This part closes the open belly of a small optical module's cast body and shields the electronics inside. Outside, the closed module measures 13.55 × 8.55 mm; the body's trunk is 13.15 × 8.15 mm from 5.6 to 40.1 mm behind the cage's stop, and a bare land 10.2 mm wide on the face opposite the belly must stay uncovered to pass heat. It must press on an inner lid 0.35 mm below the belly face, take a 26.2 × 9.8 × 0.1 mm label below the surface, and clear a latch post, 2.65 mm wide and triangular, that moves through the belly from 2.5 to 5.1 mm. Contact fingers come out from under its front edge, 3.2 mm behind the stop. At the rear it has to close down to a board 2.25 mm below the belly, ahead of the connector bay at 37.1 mm. Yearly need: 100,000.

Only 0.2 mm is free between trunk and cage section, so this is 0.2 mm stainless steel 304 from a progressive die. It leaves the die as a U; after fitting, its edges are clinched under the body. They stop 10.4 mm apart and leave the heat-passing land bare.

The label recess, 27 × 11 mm, is embossed 0.15 mm deep. That sinks the label below the surface and brings the sheet's underside to 0.35 mm, where it bears on the inner lid. One emboss does both jobs. Two side panels, 0.1 mm deep, drop into seats of the body and stop the cover from sliding lengthways.

A notch in the front edge follows the post's triangle with 0.15 mm of room at each side. The rear lip bends down to 0.1 mm above the board. Reliefs separate it from the sides, which run on to 39.9 mm.

The part in FreeCAD (millimetres):

```python
"""Cover, as clinched on the body, belly up.

x = 0 is the cage's stop. TOP, the face opposite the belly, lies lowest, at z = 0.7.
"""

import math

import FreeCAD as App
import Part
from FreeCAD import Vector

WIDTH = 13.55
HEIGHT = 8.55
TOP = 0.7
BELLY, MIDDLE = TOP + HEIGHT, TOP + HEIGHT / 2
POST_X = 2.5
POST_L = 2.6
POST_W = 2.65
POST = [(POST_X, POST_W / 2, 0.2), (POST_X + 0.7, POST_W / 2, 0.5), (POST_X + POST_L, 0.3, 0.2)]  # half of its plan
DECK = 8.1
COVER_T, COVER_R, COVER_X, COVER_END, BELLY_END = 0.2, 0.3, 3.2, 39.9, 35.6
FLANGE_Y = 5.2
RELIEF_L, RELIEF_H, LIP_W = 0.7, 0.8, 11.8
PANEL_X, PANEL_L, PANEL_H, PANEL_DEPTH, PANEL_R = 21.1, 27, 5.4, 0.1, 0.6
RECESS_W, RECESS_DEPTH, RECESS_R = 11, 0.15, 1
SKIN_Y, SKIN_Z = (WIDTH - COVER_T) / 2, BELLY - COVER_T / 2
LIP_PATH = [(BELLY_END, SKIN_Z), (36.1, SKIN_Z), (36.8, 8), (36.8, 7.1)]  # the last leg, which closes the shell down to the board
POST_HOLE = [(x + grow, y + 0.15, r) for (x, y, _), grow, r in zip(POST, (-0.5, 0.05, 0.2), (0.75, 0.6, 0.3))]


def block(x0, x1, width, z0, z1, y=0):
    return Part.makeBox(x1 - x0, width, z1 - z0, Vector(x0, y - width / 2, z0))


def edges_along(shape, axis):
    return [e for e in shape.Edges if abs(e.tangentAt(e.FirstParameter).dot(axis)) > 0.999]


def edges_at(shape, middles):
    return [e for e in shape.Edges if any(e.CenterOfMass.distanceToPoint(m) < 1e-5 for m in middles)]


def prism(points, path):
    return Part.Face(Part.makePolygon(points + points[:1])).extrude(path)


def tube(width, height, radius):
    """A bar with rounded edges, as long as the cover."""
    bar = block(COVER_X, COVER_END, width, MIDDLE - height / 2, MIDDLE + height / 2)
    return bar.makeFillet(radius, edges_along(bar, Vector(1, 0, 0)))


# Origin, turn about x that points z into the cover, width, radius, depth
panels = [(Vector(PANEL_X, 0, BELLY), 180, RECESS_W, RECESS_R, RECESS_DEPTH),
          *[(Vector(PANEL_X, side * WIDTH / 2, MIDDLE), side * 90, PANEL_H, PANEL_R, PANEL_DEPTH) for side in (-1, 1)]]

# Bent sheet, open between the flanges
cover = (
    tube(WIDTH, HEIGHT, COVER_R + COVER_T)
    .cut(tube(WIDTH - 2 * COVER_T, HEIGHT - 2 * COVER_T, COVER_R))
    .cut(block(COVER_X, COVER_END, 2 * FLANGE_Y, TOP, TOP + COVER_T))
)

# The sides run on past the belly, behind a relief
cover = cover.cut(block(BELLY_END, COVER_END, WIDTH, BELLY - RELIEF_H, BELLY))
for side in (-1, 1):
    cover = cover.fuse(block(BELLY_END + RELIEF_L, COVER_END, COVER_T, BELLY - RELIEF_H, BELLY, side * SKIN_Y))

# Lip: both faces of the sheet lie half a thickness off its path
half = COVER_T / 2
lean = math.atan2(LIP_PATH[1][1] - LIP_PATH[2][1], LIP_PATH[2][0] - LIP_PATH[1][0])
steps = [(0, half), (half * math.tan(lean / 2), half), (half, half * math.tan(math.pi / 4 - lean / 2)), (half, 0)]
outer = [(x + dx, z + dz) for (x, z), (dx, dz) in zip(LIP_PATH, steps)]
inner = [(x - dx, z - dz) for (x, z), (dx, dz) in zip(LIP_PATH, steps)]
lip = prism([Vector(x, -LIP_W / 2, z) for x, z in outer + inner[::-1]], Vector(0, LIP_W, 0))
for corners, radius in ((outer, COVER_R + COVER_T), (inner, COVER_R)):
    lip = lip.makeFillet(radius, edges_at(lip, [Vector(x, 0, z) for x, z in corners[1:3]]))
cover = cover.fuse(lip)

# Hole for the post
plan = [(x, y) for x, y, _ in POST_HOLE] + [(x, -y) for x, y, _ in POST_HOLE[::-1]]
post_hole = prism([Vector(x, y, DECK) for x, y in plan], Vector(0, 0, 2))
for x, y, radius in POST_HOLE:
    post_hole = post_hole.makeFillet(radius, edges_at(post_hole, [Vector(x, v, DECK + 1) for v in (y, -y)]))
cover = cover.cut(post_hole)

# Embossed label recess and side panels
for origin, turn, width, radius, depth in panels:
    length, breadth = PANEL_L + 2 * depth, width + 2 * depth
    # Stands out of the skin by its depth, so that only the sloped part sinks in
    panel = Part.makeBox(length, breadth, 2 * depth, Vector(-length / 2, -breadth / 2, -depth))
    panel = panel.makeFillet(radius + depth, edges_along(panel, Vector(0, 0, 1)))
    floor = max(panel.Faces, key=lambda f: f.CenterOfMass.z)
    panel = panel.makeChamfer(depth, floor.Edges)
    rotation = App.Rotation(Vector(1, 0, 0), turn)
    panel.Placement = App.Placement(origin, rotation)
    cover = cover.fuse(panel.translated(rotation.multVec(Vector(0, 0, COVER_T)))).cut(panel)

result = cover.removeSplitter()
Part.show(result)
```
